An actuator's lead screw runs back under load. Stop it, in both directions and without current, by gripping a fixed steel post round the screw.

The post is 20 mm in diameter. From its nose, 12.6 mm of length is free before a stop. The screw's hub has a finger that reaches over the post, 12 to 15.4 mm from the axis and 17° to each side of its middle. The load turns this finger with up to 0.84 Nm at a friction of 0.06, and that must lock the brake.

The drive wheel has two dogs, 13.3 to 15.4 mm from the axis, whose edges stand 55° to each side of the finger's middle. They can turn 26° against the hub before they drive it, and within that angle must release the brake. Released, it may drag only lightly. Everything is greased. 200,000 a year.

Grip that grows with the load calls for a wrap spring: each coil adds to the pull of the one before. Seven turns at a friction of 0.06 multiply it by e^(0.06 x 44) = 14. I expect about 1.7 Nm of holding torque against 0.84, still to be tested.

The wire is 1.4 mm round spring steel, at 1.5 mm pitch on the post. The coils take about 12.1 mm of the 12.6 mm available. They must be wound smaller than the post, so that they always touch it and grip as soon as the finger meets a tang. A spring wound to the post's own 20 mm would not grip, as its turns would have no pull to multiply. So the program draws the free spring for the winder: 19.3 mm inside at 1.45 mm pitch, with its ends wound 90° further round than they stand on the post. Opening it by those 90° takes about 0.13 Nm, which is also its drag when released, and 0.13 x (14 - 1) gives the 1.7 Nm.

Both ends bend outwards into tangs that, on the post, stand about 35° to each side of the finger. The finger, between them, pushes either tang outwards and tightens the coils, whichever way the load acts. A dog comes from the other side after about 17°, and has some 9° left to open them. On the post the tangs reach out to a radius of about 15.9 mm, past finger and dogs at 15.4 mm.

CAD program (build123d, mm):

```python
"""Brake spring, drawn free, as it is wound: 19.3 mm inside. The post opens it by 90 degrees, to 20 mm.
Pushed from the finger's side a tang pulls it tight; pushed from a dog's side it opens it.
z = 0 is the middle of the first coil's wire, 1 mm past the post's nose, and z runs toward the stop; the finger's middle is on +x."""

import math
from build123d import *

TANG_ARC = 23
POST_D = 20
SPRING_WIRE = 1.4
SPRING_COILS = 7
SPRING_PITCH = 1.5  # on the post
SPRING_PRELOAD = 90  # degrees by which the post opens the free spring
TANG_R, TANG_BEND, TANG_L = 2.8, 75, 2.8
SPRING_R, SPRING_ARC = (POST_D + SPRING_WIRE) / 2, 360 * SPRING_COILS + 2 * TANG_ARC  # on the post
FREE = SPRING_ARC / (SPRING_ARC + SPRING_PRELOAD)  # the same wire wound further round: radius and pitch shrink by this


def spring_tang(start, way):
    """The wire's way from an end of the coils outward: a bend and a straight leg."""
    out, bend = Vector(start.X, start.Y, 0).normalized(), math.radians(TANG_BEND)
    end = start + way * (TANG_R * math.sin(bend)) + out * (TANG_R * (1 - math.cos(bend)))
    return [Edge.make_tangent_arc(start, way, end), Edge.make_line(end, end + (way * math.cos(bend) + out * math.sin(bend)) * TANG_L)]


coils = Edge.make_helix(SPRING_PITCH * FREE, SPRING_PITCH * SPRING_ARC / 360, SPRING_R * FREE).moved(Rot(0, 0, -TANG_ARC - SPRING_PRELOAD / 2))
first, last = spring_tang(coils @ 0, -(coils % 0)), spring_tang(coils @ 1, coils % 1)
with BuildPart() as spring:
    for path in (Wire(coils), Wire(first), Wire(last)):
        with BuildSketch(Plane(path @ 0, z_dir=path % 0)):
            Circle(SPRING_WIRE / 2)
        sweep(path=path, is_frenet=len(path.edges()) == 1)

result = spring.part
```
